Unshielded data jacks stand side by side in a panel and disturb each other's signals. A thin screen on each flank is to reduce this. Datum: the rear end of the front housing's body, and the jack's underside; mm.

- Flank: flat but for two openings of 2.2 x 3.4, from 0 to 19.0 back and up to 15.1 high. It is made of two plastic housings that meet with a 0.2 gap 6.5 back.
- The flank has a notch from its rear edge, centred 7.55 up: 11.5 high at the edge, narrowing to 2.5 at 14.5 back.
- Room to the panel or next jack: 0.35 on each side.
- It must not connect to anything, and must not come off when the jack is drawn out past its neighbours.
- Two per jack, 1,000,000 a year.

With 0.35 to spare, the screen has to be a foil. Aluminium 1050, 0.1 thick, conducts well and is cheap to blank from a roll. Paint insulates it from the panel and from the next jack's screen, and it is glued on.

The blank is 18.2 long and 13.9 high, so one piece covers both housings and the gap between them. It starts 0.2 behind the front body.

Its outline follows the flank, notch included, but stays about 0.6 inside the edges. That leaves a plastic margin for placing errors and keeps fingers and neighbouring jacks from catching the foil's edge. The outer corners are rounded to 0.5 and those of the notch to 0.3, because sharp corners are where a glued foil starts to lift.

CAD program (OpenSCAD, mm):

```openscad
// Foil.

$fn = 96;

BODY_L = 13;
EAR_END = 19.5;
AXIS_Z = 7.55;
SOCKET_Y = [EAR_END + 0.2, 32];
VEE_Y = 27.5;
VEE_H = [2.5, 11.5];
FOIL_T = 0.1;
FOIL_EDGE = 0.6;
NOTCH_R = 0.3;
OUTER_R = 0.5;

half = AXIS_Z - FOIL_EDGE;

function about(middle, size) = [middle - size / 2, middle + size / 2];

// The notch in each side of the rear housing, from its top down, moved in by edge.
function vee(edge = 0) =
    let (
        inner = about(AXIS_Z, VEE_H[0] + edge),
        outer = about(AXIS_Z, VEE_H[1] + edge)
    )
    [
        [SOCKET_Y[1] - edge, outer[1]],
        [VEE_Y - edge, inner[1]],
        [VEE_Y - edge, inner[0]],
        [SOCKET_Y[1] - edge, outer[0]]
    ];

// In the flat: x runs back from the front housing's body, y up from the wire cap's axis.
function foil_outline() =
    let (notch = [for (p = vee(FOIL_EDGE)) p - [BODY_L, AXIS_Z]])
    concat(
        [[0.2, -half], [0.2, half], [notch[0][0], half]],
        notch,
        [[notch[0][0], -half]]
    );

function unit(v) = v / norm(v);

// The arc of radius r that rounds corner p between its neighbours a and b.
function corner_arc(a, p, b, r) =
    let (
        u = unit(a - p),
        v = unit(b - p),
        angle = acos(u * v),
        centre = p + unit(u + v) * r / sin(angle / 2),
        start = p + u * r / tan(angle / 2) - centre,
        from = atan2(start[1], start[0]),
        turn = (cross(u, v) < 0 ? 1 : -1) * (180 - angle),
        steps = ceil($fn * abs(turn) / 360)
    )
    [for (i = [0 : steps])
        let (t = from + turn * i / steps)
        centre + r * [cos(t), sin(t)]];

module foil() {
    pts = foil_outline();
    n = len(pts);

    linear_extrude(FOIL_T)
        polygon([
            for (i = [0 : n - 1])
                // the notch's corners are tighter than the four outer corners
                let (r = abs(pts[i][1]) < half - 0.1 ? NOTCH_R : OUTER_R)
                each corner_arc(pts[(i + n - 1) % n], pts[i], pts[(i + 1) % n], r)
        ]);
}

foil();
```
